- Job: carry a stepper motor and a cable connector on top of a dosing stage's frame.
- Datum: motor axis, plate underside; x right, y back, in mm.
- Motor on top, 0.29 kg, 0.23 N m: flange 42.3 square, pilot 22, tapped M3 on 31 square. Its 16.5 coupling reaches 2.6 above the datum.
- Frame below, |x|=11–22, |y|≤11: M4 thread at (−16.5, 0); 3 mm pin, 3 proud, at (−16.5, 6.5).
- Frame wall at x=22: an M4 screw comes through at y=4.5, height 4, and reaches 6.5 past it.
- Moving carriage in front of that wall: rises past the plate's end, from x=22.5 to the right, y=−22 to −4.
- Connector at x=−66: flange 20.5 on top, body 18×7 below it with a flat 8 from its axis on the far side, ring nut 23×3.
- Seven wires drop at x=−38.5 through a grommet for a 6 mm hole in 1.5 mm sheet.
- Cable clip underneath, M4 at (−28.5, 2.6).
- Quantity: 200 a year.

The plate is milled from aluminium 6061 and nickel-plated. It is 42 mm deep, like the motor, and 8 mm thick.

That thickness hides everything that must not stand out. The M4 screw into the frame lies under the motor, so its head sinks 4.4 mm and still clamps 3.6 mm. The connector's ring nut sits in a 4.5 mm recess below a 3.5 mm wall, and the 7 mm body ends inside the plate.

The 22 mm pilot bore goes right through and gives the coupling room. The plate's end stops against the frame wall and fixes x. The pin therefore fits a slot, 4 mm long and 3.02 mm wide, which guides only across; a round hole would fight the wall. A flat in the connector's cut-out, 8.1 mm from its axis, takes the plug's twist. The wire hole is 10 mm wide with a 1.5 mm web inside for the grommet.

The model, in OpenSCAD:

```openscad
// Motor plate.

$fn = 96;
eps = 0.01;

DOWN = [180, 0, 0];
RIGHT = [0, 90, 0];
PITCH = [[2, 0.4], [2.5, 0.45], [3, 0.5], [4, 0.7], [5, 0.8]];
CLEARANCE = [[2.5, 2.9], [3, 3.4], [4, 4.5]];
COUNTERBORE = [[2.5, 5], [3, 6], [4, 7.5]];
LEAD_IN = 0.3;
THREAD_LEAD_IN = 0.1;
DRILL_POINT = 140;
RUN_OUT = 3;  // pitches of core hole under a blind thread
FRAME_HALF = 22;
FRAME_T = 22;
FRAME_BACK = FRAME_T / 2;
RAIL_SEAT = -2;
BACK_MID = (RAIL_SEAT + FRAME_BACK) / 2;  // y of the screw through the frame's wall
POST_SCREW = [-16.5, 0];
POST_DOWEL = [-16.5, 6.5];
M4_THREAD = 7.5;
DOWEL_D = 3;
DOWEL_L = 8;
DOWEL_SEAT = 5;
DOWEL_SLIP = DOWEL_D + 0.02;
DOWEL_SOCKET = DOWEL_L - DOWEL_SEAT + 0.2;  // in the piece that comes off
DOWEL_SLOT = 4;  // the frame's wall places the plate along x, and the pin in this slot only across
PLATE_LEFT = -82;
PLATE_W = 42;
PLATE_T = 8;
PLATE_CORNER = 3;
CABLE_HOLE_X = -38.5;
CABLE_HOLE_D = 10;
CONNECTOR_X = -66;
CONNECTOR_HOLE = 18.2;
CONNECTOR_SINK_D = 27;
CONNECTOR_SINK = 4.5;
CUT_OUT_FLAT = 8.1;  // from the axis; the flat clocks the connector and takes its plug's torque
CUT_OUT_R = 2.2;
MOTOR_SCREW_SINK = 3.3;
POST_SCREW_SINK = 4.4;
GROMMET_HOLE = 6;
GROMMET_T = 1.5;
MOTOR_PILOT = 22;
MOTOR_HOLES = [for (x = [-15.5, 15.5], y = [-15.5, 15.5]) [x, y]];
CLIP_HOLE_AT = 10;
CLIP_THREAD = 5.9;
CLIP_CORE = 7;
RUN_Y = FRAME_BACK + 1.6;
PLATE_CLIP = [-28.5, RUN_Y - CLIP_HOLE_AT];

// Tap drill of a coarse thread.
function core(d) = d - lookup(d, PITCH);

// Height of a drill's point.
function point(d) = d / 2 / tan(DRILL_POINT / 2);

// Cutter of a hole with a lead-in, down from z = 0; under: the [radius, z] corners of what lies below it.
module hole(d, depth, under = [], lead = LEAD_IN) {
    corners = concat(
        [[0, eps], [d / 2 + lead + eps, eps], [d / 2, -lead], [d / 2, -depth]],
        under
    );
    end = corners[len(corners) - 1];
    rotate_extrude()
        polygon(end[0] > 0 ? concat(corners, [[0, end[1]]]) : corners);
}

module tapped_hole(d, depth) {
    drilled = depth + RUN_OUT * lookup(d, PITCH);
    hole(d, depth, [
        [core(d) / 2, -depth],
        [core(d) / 2, -drilled],
        [0, -drilled - point(core(d))]
    ], THREAD_LEAD_IN);
}

// M4 with a flat floor, which leaves a wall under it in the plate.
module clip_hole() {
    hole(4, CLIP_THREAD, [
        [core(4) / 2, -CLIP_THREAD],
        [core(4) / 2, -CLIP_CORE]
    ], THREAD_LEAD_IN);
}

module counterbored_hole(d, sink, depth) {
    r = lookup(d, CLEARANCE) / 2;
    hole(lookup(d, COUNTERBORE), sink, [[r, -sink], [r, -depth]]);
}

// Cutter of a convex outline with a lead-in, down from z = 0.
module pocket(depth) {
    translate([0, 0, -depth])
        linear_extrude(depth)
            children();
    hull() {
        translate([0, 0, -LEAD_IN])
            linear_extrude(eps)
                children();
        translate([0, 0, eps])
            linear_extrude(eps)
                offset(r = LEAD_IN + eps)
                    children();
    }
}

module plate_outline() {
    length = FRAME_HALF - PLATE_LEFT;
    translate([(PLATE_LEFT + FRAME_HALF) / 2, 0])
        hull() {
            square([length - 2 * PLATE_CORNER, PLATE_W], center = true);
            square([length, PLATE_W - 2 * PLATE_CORNER], center = true);
        }
}

// for the connector
module cut_out() {
    offset(r = CUT_OUT_R)
        offset(delta = -CUT_OUT_R)
            intersection() {
                circle(d = CONNECTOR_HOLE);
                translate([-CUT_OUT_FLAT, -CONNECTOR_HOLE])
                    square(2 * CONNECTOR_HOLE);
            }
}

// for the dowel
module dowel_slot() {
    hull()
        for (side = [-1, 1])
            translate([side * (DOWEL_SLOT - DOWEL_SLIP) / 2, 0])
                circle(d = DOWEL_SLIP);
}

difference() {
    linear_extrude(PLATE_T)
        plate_outline();

    translate([CONNECTOR_X, 0, PLATE_T])
        pocket(PLATE_T + eps)
            cut_out();
    translate(concat(POST_DOWEL, 0))
        rotate(DOWN)
            pocket(DOWEL_SOCKET)
                dowel_slot();

    // NEMA 17 pilot H7, wires
    translate([0, 0, PLATE_T])
        hole(MOTOR_PILOT, PLATE_T + eps);
    translate([CABLE_HOLE_X, 0, PLATE_T])
        hole(CABLE_HOLE_D, PLATE_T - 2 * GROMMET_T);
    translate([CABLE_HOLE_X, 0, 0])
        rotate(DOWN)
            hole(CABLE_HOLE_D, GROMMET_T, [
                [GROMMET_HOLE / 2, -GROMMET_T],
                [GROMMET_HOLE / 2, -PLATE_T]
            ]);

    translate([CONNECTOR_X, 0, 0])
        rotate(DOWN)
            hole(CONNECTOR_SINK_D, CONNECTOR_SINK);
    for (place = MOTOR_HOLES)
        translate(concat(place, 0))
            rotate(DOWN)
                counterbored_hole(3, MOTOR_SCREW_SINK, PLATE_T + eps);
    translate(concat(POST_SCREW, PLATE_T))
        counterbored_hole(4, POST_SCREW_SINK, PLATE_T + eps);
    translate([FRAME_HALF, BACK_MID, PLATE_T / 2])
        rotate(RIGHT)
            tapped_hole(4, M4_THREAD);
    translate(concat(PLATE_CLIP, 0))
        rotate(DOWN)
            clip_hole();
}
```
